- Covers a ring of LEDs under a robot's aluminium deck plate, and spreads their light into the slot below. One a robot, 2,000 a year.
- Datum: plate underside, on the robot's axis; front is −y.
- LEDs: on the plate at 143 to 153 mm radius, 2 mm high.
- M4 threads in the plate at (±64, −152) and (±150, 80).
- Four posts pass through, 40 × 14 mm with round ends, long side radial: at 182 mm radius, 55° from the front, and at 176 mm radius, 150° from it.
- A cable duct, 28.5 mm across, passes at (0, 172).
- Room: 213 mm radius inside the deck's skirt; 13 mm down, above a lidar.
- Load: its own weight and wiping. Temperature may swing by 30 K.

The cover must pass light and survive wiping, so it is moulded in opal polycarbonate: a shallow dish 9 mm deep with a 2 mm wall. The LEDs' faces stand 5 mm above its inside.

It fills the ceiling of the slot to 211 mm radius, with a 3 mm rounded edge. Posts and duct pass through openings with a small gap.

Four sunk towers bear on the plate, so the screws clamp plastic against metal and do not bend the dish. Their heads lie in 9.5 mm pockets on a 3 mm floor.

Polycarbonate grows more than aluminium. Over the 316 mm between the furthest screws, 42 × 10⁻⁶ × 30 K makes 0.4 mm. The holes are therefore 5 mm for M4 screws, which leaves 1 mm of play.

The part in CadQuery (millimetres):

```python
"""Light cover."""

import math
import cadquery as cq

WALL = 3  # floor under this cover's screw heads
THIN = 2.5  # the same floor where no other is given
DRAFT = 1
GAP = 0.5  # between a cover and what passes through it
TOWER_WALL = 2.2  # round a sunk screw
POCKET = 9.5  # room for a sunk screw's head
CLEAR = {3: 3.4, 3.5: 3.9, 4: 4.5, 5: 5.5, 6: 6.6, 8: 9}  # ISO 273 clearance holes
POST, POST_R, POST_ANGLE = (40, 14), 182, 55
REAR_POST_R, REAR_POST_ANGLE = 176, 150
DECK_Z = 251
LIGHT_R, LIGHT_T = 211, 2  # opal cover under the deck
LIGHT_PLAY = 0.5  # more room in its far-apart screw holes
DECK_PLATE_Z = 260
TRUNK_Y, CHIMNEY_D = 172, 30  # the cable duct's place, and the width of the opening for it


def tan(angle):
    return math.tan(math.radians(angle))


def pairs(*places):
    """Each place and its mirror image across x = 0."""
    return [(side * x, *rest) for x, *rest in places for side in (-1, 1)]


POSTS = pairs((POST_ANGLE, POST_R), (REAR_POST_ANGLE, REAR_POST_R))  # (angle from -y, radius)
LIGHT_SCREWS = pairs((64, -152), (150, 80))


def turned(*points):
    """A solid of revolution about z, from (radius, z) points."""
    return cq.Workplane("XZ").polyline(points).close().revolve(360, (0, 0, 0), (0, 1, 0))


def tower(length, pocket=POCKET):
    """What a sunk screw takes from a shell's room; it seats at z = 0 and rises through the wall."""
    r = pocket / 2 + TOWER_WALL
    return turned((0, 0), (r, 0), (r + length * tan(DRAFT), length), (0, length))


def sunk(length, screw, floor=THIN, pocket=POCKET, play=0):
    """The pocket and the hole in such a tower."""
    r, hole = pocket / 2, (CLEAR[screw] + play) / 2
    return turned((0, -1), (hole, -1), (hole, floor), (r, floor), (r + length * tan(DRAFT), length), (0, length))


def post_way(z0, z1, more=GAP):
    """The way of a post through a moulding, with draft; it is tightest at z0."""
    length, width = (size + 2 * more for size in POST)
    return cq.Workplane("XY", origin=(0, 0, z0)).slot2D(length, width, 90).extrude(z1 - z0, taper=-DRAFT)


LIGHT_DEPTH = DECK_PLATE_Z - DECK_Z


def light_cover_skin():
    """The cover hangs from the deck plate at z = 0; its face is at z = LIGHT_DEPTH."""
    skin = (
        turned((0, 0), (LIGHT_R + 0.3, 0), (LIGHT_R, LIGHT_DEPTH), (0, LIGHT_DEPTH))
        .faces(">Z")
        .edges()
        .fillet(3)
    )
    way = post_way(LIGHT_DEPTH - 3, LIGHT_DEPTH + 1)
    for angle, r in POSTS:
        skin = skin.cut(way.translate((0, -r, 0)).rotate((0, 0, 0), (0, 0, 1), angle))
    duct = (
        cq.Workplane("XY", origin=(0, TRUNK_Y, LIGHT_DEPTH))
        .circle(CHIMNEY_D / 2)
        .extrude(1.5 * LIGHT_T, both=True)
    )
    skin = skin.cut(duct)
    screw = sunk(LIGHT_DEPTH + 1, 4, WALL, play=LIGHT_PLAY)
    for x, y in LIGHT_SCREWS:
        skin = skin.cut(screw.translate((x, y, 0)))
    return skin


def light_cover_room():
    r, depth = LIGHT_R - LIGHT_T, LIGHT_DEPTH - LIGHT_T
    room = turned((0, 0), (r + 0.3, 0), (r, depth), (0, depth)).faces(">Z").edges().chamfer(0.8)
    for x, y in LIGHT_SCREWS:
        room = room.cut(tower(LIGHT_DEPTH).translate((x, y, 0)))
    return room


result = light_cover_skin().cut(light_cover_room())
```
